- Job: ties the four posts of a patrol robot's torso frame together at the waist, carries equipment, and holds down the rear body shell.
- Datum: the centre of the four posts; x forward, y left.
- Posts: 30 mm square aluminium tubes at (±95, ±85), which pass through.
- Body shell: lies on top, in two pieces that meet at x = 23; the front one slides off forward. Their opening runs from x = −185 to 210 and y = ±170. M6 screws come down at (−200, ±80) and (5, ±186).
- Computer: M4 at (±74.5, ±48). Inertial unit: M4 at (−147, ±29). Two loudspeakers: M4 at (160, ±16) and (160, ±100).
- Two 80 mm fans at (0, ±118) blow upward; each has two M4 screws at diagonal corners of a 71.5 mm square.
- Cables rise through two oval grommets for 24 × 100 mm slots, long side across, at x = 111 and −107.
- Room: an oval of about 620 × 480 mm inside the shell.
- Load: 2.8 kg of equipment, with road shocks of 3 g.
- 20 a year.

Equipment at 3 g weighs only about 82 N, so strength does not set the thickness. Threads do. At 6 mm the sheet gives the M6 shell screws one diameter of thread and the M4 screws more, and everything is fastened from above without nuts.

5052 sheet welds well to aluminium posts. The post openings are 30.3 mm square, so the shelf slides down over all four tubes and is welded in place.

The plate is 483 × 404 mm with 130 mm corners. It reaches 32 to 48 mm beyond the shell's opening, which gives the shell a ledge all round. Each fan stands on top and draws through a 74 mm hole, which leaves its frame and screws on solid metal.

All holes lie in one flat blank, so one laser program places equipment, fans, slots and posts to each other. Drilling and tapping follow.

The model, in CadQuery:

```python
"""Waist shelf. The origin lies 115 mm ahead of the posts' centre, on the underside; x is forward, y left, z up."""

import cadquery as cq

SIDES = (1, -1)
TOP_RAIL = (85, 561)
WAY, WAY_XS = (24, 100), {"waist": -4, "back": -222}  # the grommeted slots that cables rise through
POST = 30
POST_XS = (-210, -20)
SHELF_T = 6
DECK_SCREWS = [(x, side * y) for x, y in ((-315, 80), (-110, 186)) for side in SIDES]
UNITS = {
    "Main computer": ((135, 120, 55), [(-115, 0, 0)]),
    "Inertial unit": ((44, 40, 22), [(-262, 0, 90)]),
    "Loudspeaker": ((70, 56, 130), [(45, side * 58, 90) for side in SIDES]),
}
EAR_OUT = 7
FAN_AT, FAN, FAN_BOLTS = [(-115, side * 118) for side in SIDES], (80, 25), 71.5


def corners(length, width=None):
    return [(a * length / 2, b * (width or length) / 2) for a in SIDES for b in SIDES]


def blocks(points, length, width, radius):
    """Blocks as thick as the shelf, with rounded upright edges, centred on the points."""
    return cq.Workplane("XY").pushPoints(points).rect(length, width).extrude(SHELF_T).edges("|Z").fillet(radius)


def unit_screws(name):
    """Of a cased unit, in its own frame."""
    length, width, _ = UNITS[name][0]
    return [(side * (length / 2 + EAR_OUT), 0) for side in SIDES] if width < 80 else corners(length + 2 * EAR_OUT, width - 24)


def unit_holes():
    places = [
        cq.Location((x, y, 0), (0, 0, 1), turn) * cq.Location((u, v, 0))
        for name in UNITS
        for x, y, turn in UNITS[name][1]
        for u, v in unit_screws(name)
    ]
    return [place.toTuple()[0][:2] for place in places]


def posts():
    return [(x, side * TOP_RAIL[0]) for x in POST_XS for side in SIDES]


def make_waist_shelf():
    x0, x1, half, corner = -345, 138, 202, 130
    return (
        blocks([((x0 + x1) / 2, 0)], x1 - x0, 2 * half, corner)
        .cut(blocks(posts(), POST + 0.3, POST + 0.3, 2))
        .cut(blocks([(x, 0) for x in WAY_XS.values()], *WAY, 10))
        .faces(">Z")
        .workplane(origin=(0, 0, 0))
        .pushPoints(unit_holes())
        .hole(4)
        .pushPoints(DECK_SCREWS)
        .hole(6)
        .pushPoints(FAN_AT)
        .hole(FAN[0] - 6)
        .pushPoints([(x + u, y + v) for x, y in FAN_AT for u, v in corners(FAN_BOLTS)[::3]])
        .hole(4)
    )


result = make_waist_shelf()
```
